On a motor's cable cap, a plate has to press a rubber seal home and hold the cable against a 50 N pull. It lies on a flat seat that slopes at 45 degrees, about 34 mm wide and 16.5 mm long. Datum: the point where the cable's axis leaves the seat, square to it; x runs across, y up the slope. The seat ends at y = -7.7 and 8.8. The rubber sits in a cone in the cap, 12.2 mm across at the seat, and stands 0.3 mm proud until it is pressed. The cable is 7.8 mm thick and has a metal sleeve crimped on it, 7.9 mm across, that reaches 3 mm out from the seat. The sleeve's flange, 10.4 mm across and 0.4 mm thick, lies on the rubber; pressed home, its underside is level with the seat. The cap has blind pilot holes for 2.5 mm screws at x = ±9, y = -0.5, with room for 5.5 mm of screw. The plate should carry on the cap's outline, upright in front and domed on top, without a ledge. The frame below may reach 105 °C; 30,000 a year.

The pull comes through the flange and goes into two screws, 25 N each. That is easy for glass-filled nylon, PA6-GF30, injection moulded like any small visible cover.

The plate is 3.4 mm thick. Its edges follow the cap's upright front and domed top, so it narrows from 16.5 mm at the seat to about 9 mm at its outer face. The cable's hole takes up nearly that whole length and runs into the rounded front edge. The strength lies low down: just above the flange's recess, 3.3 mm of plate remains below the hole and 4.3 mm above it.

The hole widens from 8.0 to 8.2 mm outwards for draft and does not pinch the jacket. Round the 7.9 mm sleeve, though, it leaves only 0.05 mm a side. A moulded hole and a crimp can each be out by 0.1 mm across, so some plates would jam on the sleeve. The hole must start at 8.2 mm and widen to 8.3 mm; it cannot grow much more, as the outer face ends 4.2 mm in front of the cable's axis. Under it, a recess 10.7 mm across and 0.4 mm deep takes the flange. The plate can therefore lie flat on the seat while flange and plate together press the rubber.

The screws are countersunk and sit 0.4 mm below the face. An 8 mm screw then reaches 5 mm into the cap and stops short of the blind end. The outer edges are rounded by 0.5 mm.

The part in CadQuery (millimetres):

```python
"""Power clamp."""

import cadquery as cq

M25_CLEAR = 2.9
MOULD_DRAFT = 1
GASKET_FITTED = 1
CAP_CORNER = 2
BROW_H = 7.8
CLAMP_T = 3.4
SLOPE = 45
CABLE_UP, CLAMP_SCREW_UP = 4.4, 3.9  # up the slope from the brow
CLAMP_EDGE = 0.5
HEAD_SUNK = 0.4
FERRULE_T = 0.4
FERRULE_FLANGE = 1.3
POWER = dict(width=34.4, length=33.5, crown=(14.5, 14.8), dome=62, cable=7.8, clamp_x=9)


def domed(o):
    """The drafted block with a domed top."""
    outline = cq.Sketch().rect(o["width"], o["length"]).vertices().fillet(CAP_CORNER)
    dome = cq.Workplane("YZ", origin=(0, o["crown"][0], o["crown"][1] - o["dome"])).sphere(o["dome"])
    return (
        cq.Workplane("XY", origin=(0, o["length"] / 2, GASKET_FITTED))
        .placeSketch(outline)
        .extrude(o["crown"][1], taper=MOULD_DRAFT)
        .intersect(dome)
    )


r, x = POWER["cable"] / 2, POWER["clamp_x"]

# the cap's skin, laid with its slope flat and the cable's axis on z
skin = (
    domed(POWER)
    .faces("%SPHERE").edges().fillet(1)
    .translate((0, 0, -BROW_H))
    .rotate((0, 0, 0), (1, 0, 0), -SLOPE)
    .translate((0, -CABLE_UP, CLAMP_T))
)

clamp = (
    cq.Workplane("XY")
    .box(60, 60, CLAMP_T, centered=(True, True, False))
    .intersect(skin)
    .faces(">Z").edges().fillet(CLAMP_EDGE)
    .cut(cq.Workplane(obj=cq.Solid.makeCone(r + 0.1, r + 0.2, CLAMP_T)))
    .cut(cq.Workplane("XY").circle(r + FERRULE_FLANGE + 0.15).extrude(FERRULE_T))
    .copyWorkplane(cq.Workplane("XY", origin=(0, 0, CLAMP_T)))
    .pushPoints([(side * x, CLAMP_SCREW_UP - CABLE_UP) for side in (1, -1)])
    .cskHole(M25_CLEAR, 2 * (2.5 + HEAD_SUNK), 90)
)

result = clamp
```
